Needed: a short shaft that carries a mitre gear on one end and a spur gear on the other, two to each robot wrist, 1,200 a year. All distances are from the apex of the mitre gears.
- Mitre gear, bore 15, 5 mm key: 15 to 28 mm. It pushes away from the apex.
- Ball bearings 15 × 32 × 9: 31 to 40 mm and 67 to 76 mm, in a sleeve with a 27 mm bore between them.
- Spur gear, 20 teeth of module 2, bore 15, 5 mm key: 80 to 96 mm. It mustn't creep off outwards.
- Shim rings fill the gaps between gears and bearings.
- A cover leaves room up to 105 mm.
- 27 Nm at peak, both ways, at up to 3,500 rpm, in grease.

All four neighbours have a 15 mm bore, so the shaft must carry 27 Nm at that size. At a keyseat 3 mm deep about 12 mm of round section is left, and 16 × 27,000 / (π × 12³) is 80 MPa. Each gear also bends the shaft at the bearing next to it. The spur gear's tooth load is 1,350 N / cos 20° = 1,440 N, 16.5 mm from the bearing's middle, which makes 72 MPa. The mitre gear's teeth mesh at a mean radius of 17.3 mm and as far from the apex, so 1,560 N acts 18.2 mm from its bearing's middle and makes 86 MPa; its radial and axial loads nearly cancel there. 42CrMo4 takes both with a wide margin and needs no case.

The shaft is turned from both ends, 85.5 mm long. Between the bearings it is 18 mm, so each inner ring has a shoulder. The mitre gear's thrust goes through the shim and bearing into the sleeve, where its bore steps in from 32 to 27 mm. The 18 mm part clears the sleeve by 4.5 mm.

A groove for a 15 × 1 circlip starts at 96 mm and keeps the spur gear on. It lies beyond the gear, where no torque passes. The mitre gear needs no clip, as its own load holds it in place.

CAD program (build123d, mm):

```python
"""Cross shaft."""

import math
from itertools import accumulate, pairwise
from typing import NamedTuple
from build123d import *

LEAD_IN = 0.5
SNUG = 0.011
X, Y, Z = Vector(1, 0, 0), Vector(0, 1, 0), Vector(0, 0, 1)


def facing(at, z, x=None):
    """A place at a point, with its z along the given way."""
    return Plane(at, x_dir=x or (Y if abs(Vector(z).X) > 0.9 else X), z_dir=z).location


class Seat(NamedTuple):
    """A milled face or recess with its floor at its place: round, or drawn out by `long`; `core` is open already."""
    place: Location
    d: float
    depth: float
    core: float = 0
    long: float = 0
    lead: float = 0


class Turned(NamedTuple):
    """A round piece along z: outside and bore as (diameter, z), both from the low end to the high one."""
    outside: list
    bore: list = ()
    chamfer: float = LEAD_IN

    def corners(self):
        """The half section as (radius, z), with square outer corners chamfered, save at steps too low for it, such as a circlip groove's."""
        bore = self.bore or [(0, self.outside[0][1]), (0, self.outside[-1][1])]
        ring, out = [Vector(d / 2, z) for d, z in (*self.outside, *bore[::-1])], []
        for before, here, after in zip(ring[-1:] + ring, ring, ring[1:] + ring[:1]):
            a, b = here - before, after - here
            c = min(self.chamfer, 0.45 * a.length, 0.45 * b.length)
            square = c > 0.4 and here.X > 0 and a.normalized().cross(b.normalized()).Z > 0.99
            out += [here - a.normalized() * c, here + b.normalized() * c] if square else [here]
        return [(p.X, p.Y) for p in out]

    def section(self):
        return flat(self.corners(), Plane.XZ)


def steps(start, *lands):
    """(diameter, z) of lands given as (diameter, length), one after another from z = start."""
    ends = pairwise(accumulate((length for _, length in lands), initial=start))
    return [(d, z) for (d, _), pair in zip(lands, ends) for z in pair]


def ring(outer, inner, z0, z1, chamfer=LEAD_IN):
    return Turned([(outer, z0), (outer, z1)], [(inner, z0), (inner, z1)] if inner else (), chamfer)


def flat(points, plane=Plane.XY):
    """A face through corners (u, v); a third number is that corner's radius."""
    corners, ends, edges = [Vector(*p[:2]) for p in points], [], []
    for k, (here, point) in enumerate(zip(corners, points)):
        back, on = (corners[k - 1] - here).normalized(), (corners[(k + 1) % len(corners)] - here).normalized()
        reach = point[2] / math.tan(math.radians(back.get_angle(on)) / 2) if len(point) > 2 else 0
        ends.append((here + back * reach, here + on * reach, -back))
    for (start, end, way), (following, *_) in zip(ends, ends[1:] + ends[:1]):
        edges += [Edge.make_tangent_arc(start, way, end)] if start != end else []
        edges.append(Edge.make_line(end, following))
    face = Face(Wire(edges))
    return plane * (face if face.normal_at().Z > 0 else -face)


def disc(d, at=(0, 0), plane=Plane.XY):
    return plane * Face(Wire.make_circle(d / 2, Plane(at)))


def slot(d, long):
    if not long:
        return disc(d)
    with BuildSketch() as sketch:
        SlotCenterToCenter(long, d)
    return sketch.sketch.face()


def spun(points, place=Location()):
    return place * Solid.revolve(flat(points, Plane.XZ), 360, Axis.Z)


def drill(bores):
    for bore in bores:
        core = bore.d - bore.pitch
        mouth = [(bore.d / 2, 0.5), (bore.d / 2, -bore.thread), (core / 2, -bore.thread)] if bore.thread else [(core / 2, 0.5)]
        yield spun([(0, 0.5), *mouth, (core / 2, -bore.depth), (0, -bore.depth - 0.3 * core)], bore.place)


def mill(seats):
    for seat in seats:
        r, h, c = seat.d / 2, seat.depth, seat.lead
        mouth = [(r, h - c), (r + c, h), (r + c, h + 0.5), (0, h + 0.5)] if c else [(r, h), (0, h)]
        yield seat.place * Solid.extrude(slot(seat.d, seat.long), (0, 0, h)) if seat.long else spun([(0, 0), (r, 0), *mouth], seat.place)


def cut(*groups):
    """Takes each group of solids out of the piece that is being built."""
    for group in groups:
        add(list(group), mode=Mode.SUBTRACT)


KEYS = {6: (16, 3.5), 5: (12, 3)}  # DIN 6885 A, by width: length, depth in the shaft
CIRCLIP_SEAT = 14.3  # DIN 471, for a 15 mm shaft
CROSS_SHAFT = Turned(steps(14, (15 + SNUG, 26), (18, 27), (15 + SNUG, 29), (CIRCLIP_SEAT, 1.1), (15 + SNUG, 2.4)))
TRAIN_Y, TRAIN_W = 80, 16


def keyseat(d, width, z):
    length, depth = KEYS[width]
    return Seat(facing((d / 2 - depth, 0, z), X, Z), width, depth + 1, long=length - width)


CROSS_KEYS = [keyseat(15, 5, 21.5), keyseat(15, 5, TRAIN_Y + TRAIN_W / 2)]
profile = CROSS_SHAFT
seats = CROSS_KEYS
bores = ()

with BuildPart() as piece:
    revolve(profile.section(), Axis.Z)
    if seats or bores:
        cut([*mill(seats), *drill(bores)])

result = piece.part
```
